- Job: ties the feet of a delivery robot's two bumper posts to the floor of its battery cradle, so that knocks don't pry on the posts' upper fixings.
- Datum: the front edge of the cradle floor's underside, at mid width. The floor is 1.9 mm steel, 230 mm wide.
- Posts: 30 mm square, centred 48 mm to each side. Their rear faces stand 60 mm ahead of the datum. One M8 bolt through each, 25 mm below the datum.
- A small scanner hangs between the posts, its back in the plane of their rear faces: two M4 screws, 15 mm to each side, at the bolts' height.
- Keep clear of the casters, which sweep 112 mm round axes 230 mm to each side and 15 mm ahead.
- Load: 1,000 N fore and aft, shared by the two bolts, from a push plus a foot on the bumper.
- Indoors, some wet shoes. 3 a year.

The load comes in 25 mm below the floor, so one folded angle does the job. I laser cut it from 4.76 mm S235, fold it once at a 6 mm inside radius, weld it under the cradle and powder coat it.

The upright leg is 132 mm wide, enough to back both posts, whose outer faces are 126 mm apart. It reaches 40 mm down, which leaves metal under the bolt holes. At the bend, 1,000 N x 22.6 mm on a 132 x 4.76 mm section gives 45 MPa.

Behind the leg the flange widens from 132 to 220 mm, where it meets the floor's front edge, and laps 28 mm under it. The wide lap spreads the load into thin sheet. At 110 mm from the middle its corners still clear the casters' sweep by about 9 mm.

Two 9 mm holes take the post bolts, and two 4.5 mm holes the scanner's screws.

The part in OpenSCAD (millimetres):

```openscad
// Bumper bracket. Ties the feet of the bumper posts to the cradle's floor, so that a knock or a step doesn't pry on the posts' upper fixings.
//
// The origin lies 440 mm behind the brief's datum, at the same height; -y points ahead and z up.

$fn = 96;

eps = 0.01;
PLATE = 4.76;
CLEAR_4 = 4.5;
CLEAR_8 = 9;
BAR = 30;
CASTER_Y = -455;
PLATE_R = 6;
CROSS = 30;
CRADLE_FRONT = CASTER_Y + CROSS / 2;
CRADLE_Z = 95;
BUMPER_Z = 70;
DROP_X = 48;
DROP_Y = CASTER_Y - 2 * BAR;
BRACKET_X = [66, 110];
BRACKET_Y = [DROP_Y + BAR / 2, -412];
FRONT_SCANNER_SCREW_X = 15;

narrow = BRACKET_X[0];
wide = BRACKET_X[1];
front = BRACKET_Y[0];
rear = BRACKET_Y[1];
low = BUMPER_Z - BAR / 2 - CRADLE_Z;

function arc(centre, r, from, to, steps = $fn / 4) =
    [for (i = [0:steps])
        let (a = from + (to - from) * i / steps)
        centre + r * [cos(a), sin(a)]];

// The section of the bent sheet, with y along x and z along y.
module folded() {
    bend = [front + PLATE + PLATE_R, -PLATE - PLATE_R];
    polygon(concat(
        [[rear, 0]],
        arc(bend, PLATE_R + PLATE, 90, 180),
        [[front, low], [front + PLATE, low]],
        arc(bend, PLATE_R, 180, 90),
        [[rear, -PLATE]]
    ));
}

module corner() {
    translate([0, 0, low - eps])
        linear_extrude(-low + 2 * eps)
            polygon([
                [narrow, front - eps],
                [wide + eps, front - eps],
                [wide + eps, CRADLE_FRONT],
                [wide, CRADLE_FRONT],
                [narrow, front + 20]
            ]);
}

// A pair of holes through the front flange.
module holes(half, d) {
    for (x = [-half, half])
        translate([x, front - eps, BUMPER_Z - CRADLE_Z])
            rotate([-90, 0, 0])
                cylinder(d = d, h = PLATE + 2 * eps);
}

difference() {
    rotate([90, 0, 90])
        linear_extrude(2 * wide, center = true)
            folded();

    corner();
    mirror([1, 0, 0]) corner();

    holes(DROP_X, CLEAR_8);
    holes(FRONT_SCANNER_SCREW_X, CLEAR_4);
}
```
